Design the piece that holds a small robot's turret gearmotor, shaft down, on two posts of 4.6 mm diameter that stand 21 mm apart with the motor's axis midway; the posts take 2 mm screws. Heights count from the posts' tops: the motor's 12 × 10 mm face lies above, its long side along the line of the posts, with a 4 mm pilot 0.7 mm high and two M1.6 threads 2.5 mm deep, 4.5 mm to each side of the axis on that line, while a 10 mm pinion turns from 2 mm below the datum, its teeth centred at 3.5 mm below. A circuit board surrounds the place with an opening of 28.4 × 11.2 mm, the motor gives up to 0.095 N m, and 35 pieces are needed a year for dry indoor use.

Everything lies in one plane, so a flat plate is enough. I laser-cut it from 1 mm stainless 304 and tumble it; there is nothing to bend and no tool to pay for.

It measures 27 × 10 mm with rounded corners, which leaves at least 0.6 mm to the board all round. A 4.2 mm hole takes the motor's pilot and centres it. The motor's screws pass through 1.8 mm holes from below, and the post screws through 2.2 mm holes.

The thickness suits both screws and pinion. An M1.6 × 3 screw keeps 2 mm of thread in the motor, and its head of about 1.3 mm still clears the pinion by 0.7 mm.

The tooth force is 0.095 / 0.0045 = 21 N, about 4 mm below the plate's middle. Half of that moment, 42 N mm, bends each side; across the central hole, where 5.8 mm of width is left, this gives about 43 MPa.

CAD program (CadQuery, mm):

```python
"""Motor plate. Face plate for the turret's gearmotor"""

import cadquery as cq

CLEAR = {1.6: 1.8, 2: 2.2}
PLATE_T = 1
MOTOR_PLATE_SCREW = 10.5
MOTOR_SCREW = 4.5
FACE_SCREWS = [(s * MOTOR_SCREW, 0) for s in (-1, 1)]  # in the face of a 12 mm gearmotor

result = (
    cq.Workplane("XY")
    .box(2 * (MOTOR_PLATE_SCREW + 3), 10, PLATE_T, centered=(True, True, False))
    .edges("|Z")
    .fillet(2.5)
    .cut(cq.Workplane("XY").circle(4.2 / 2).extrude(PLATE_T))
    .cut(cq.Workplane("XY").pushPoints(FACE_SCREWS).circle(CLEAR[1.6] / 2).extrude(PLATE_T))
    .cut(
        cq.Workplane("XY")
        .pushPoints([(s * MOTOR_PLATE_SCREW, 0) for s in (-1, 1)])
        .circle(CLEAR[2] / 2)
        .extrude(PLATE_T)
    )
)
```
